A drone's arm is a 25 mm carbon tube, held at two places 36 mm apart between two flat hub plates. This part is the lower half of one of those clamps. It stands on the lower plate, 23 mm below the tube's axis, and has to keep the tube from lifting out before the separate upper half is fitted. Both plates have 4.5 mm holes for M4 screws, 18 mm to either side of the axis; screws reach this part from below through the lower plate and from above through the upper half. Full thrust loads the clamp with 434 N. A hard landing pushes it up with 2,150 N or pulls it down with 1,280 N. It works outdoors, and 24 are needed a year.

The tube must be held before the clamp is complete, so the block doesn't stop at the axis. It rises 3.75 mm past it, where the mouth is 23.9 mm wide. A 25 mm tube can then slide in endways but can't lift out. The bore is 25.05 mm, with small lead-in chamfers for the tube's end.

I mill it from 6061-T6 and anodise it. The outline is a plain block, 46 mm wide and 9 mm thick, the same all along the tube.

Each M4 thread runs through the full 26.75 mm height and takes a screw from either end. A landing's pull therefore passes straight up two columns, 640 N in each. The columns are narrowest beside the bore, at about 82 mm² once the thread is taken off. Even the 2,150 N push gives only about 13 MPa there.

CAD program (build123d, mm):

```python
"""Root cap, the clamp's lower half, drawn upside down: the tube's axis is X, and the face that stands on the lower plate is at z = 23."""

from build123d import *

M4 = 4
LEAD_IN = 0.3
HUB_GAP = 46
ARM_D, CLAMP_W, CLAMP_T, CLAMP_PITCH = 25, 46, 9, 36
CLAMP_GAP = 0.5
SEAT_PLAY, ROOT_SPLIT = 0.05, 4  # a root cap reaches past the tube's axis, and keeps the tube before the clamp's upper half is on
DOWEL_SEAT = 2.98
TIP_NECK_D = 28
TIP_NECK_BLEND = 5
CLAMP_H = HUB_GAP / 2
BOTH = (1, -1)
CLAMP_SCREWS = [(0, s * CLAMP_PITCH / 2) for s in BOTH]


def clamp_outline(height, parting=0):
    """One side of a clamp, from its parting up to that height above the tube's axis."""
    with BuildSketch(Plane.YZ) as outline:
        with Locations((0, height)):
            Rectangle(CLAMP_W, height - parting - CLAMP_GAP / 2, align=(Align.CENTER, Align.MAX))
        Circle((ARM_D + SEAT_PLAY) / 2, mode=Mode.SUBTRACT)
    return outline.sketch


height = CLAMP_H
hole = M4
parting = -ROOT_SPLIT
neck = 0
dowel = False

with BuildPart() as half:
    extrude(clamp_outline(height, parting).moved(Pos(-CLAMP_T / 2, 0, 0)), CLAMP_T + neck, dir=(1, 0, 0))
    chamfer(half.edges().filter_by(GeomType.CIRCLE), LEAD_IN)
    if neck:
        with BuildSketch() as step:
            with Locations((CLAMP_T / 2, TIP_NECK_D / 2)):
                Rectangle(2 * neck, CLAMP_W, align=(Align.MIN, Align.MIN))
            fillet(step.vertices().sort_by_distance((0, 0, 0))[0], TIP_NECK_BLEND)
        revolve(axis=Axis.X, mode=Mode.SUBTRACT)
    with Locations(*CLAMP_SCREWS):
        Hole(hole / 2)
    if dowel:
        Hole(DOWEL_SEAT / 2)

result = half.part
```
